Hot air leaves a transformer case through a slot 1374 mm long in each long upper cover. Behind the slot a sloping steel baffle rises inward, and air spills over its top edge and down to the slot. We need the guard that closes the opening between the baffle's top and the cover, so that no 12 mm finger gets past, with as little hindrance to the air as possible.

Datum: the back of the cover, at the slot's mid-length. The baffle's top edge is level, 116 mm behind the cover. The baffle is 1378 mm wide overall, with a cheek at each end, and all its top edges lie at one height to within about 1 mm. The cover and baffle are 2 mm mild steel and are painted after everything is joined.

The guard carries no load but the push of a hand. Indoor air, hot from the windings. Yearly need: 200.

A flat grille is enough, because the baffle's top edges and cheeks lie in one plane to within about 1 mm. It is laser cut from 2 mm DC01, the same kind of steel as its neighbours, so it can be stitch welded to them and powder coated together.

The slots are 10 mm wide, which stops a 12 mm finger. The bars between them are 4 mm, so 71% of the slotted field is open. There are 97 slots, each 106 mm long, and they pass 97 × 10 × 106 mm² = 0.10 m².

The sheet measures 1394 × 126 mm. It overhangs the baffle by 8 mm at each end, and its 10 mm inner rim starts over the baffle's top edge, where the stitch welds bridge the last millimetre. The slots run from the cover toward the baffle, so the bars span the short way and stay stiffer than bars along the length would.

CAD program (build123d, mm):

```python
"""Long screen."""

from math import radians, tan
from build123d import *

LENGTH = 1778
SHEET = 2
SLOT_IN = 202
BAFFLE_LEAN = 35
BAFFLE_H = 166
SCREEN_SLOT, SCREEN_PITCH, SCREEN_RIM = 10, 14, 10
BAFFLE_DEEP = BAFFLE_H * tan(radians(BAFFLE_LEAN))
span = LENGTH

width, deep = span - 2 * SLOT_IN + 2 * SCREEN_RIM, round(BAFFLE_DEEP) + SCREEN_RIM
with BuildPart() as part:
    with BuildSketch():
        with Locations((0, deep / 2)):
            Rectangle(width, deep)
            with GridLocations(SCREEN_PITCH, 0, (width - 3 * SCREEN_RIM) // SCREEN_PITCH, 1):
                Rectangle(SCREEN_SLOT, deep - 2 * SCREEN_RIM, mode=Mode.SUBTRACT)
    extrude(amount=SHEET)

result = part.part
```
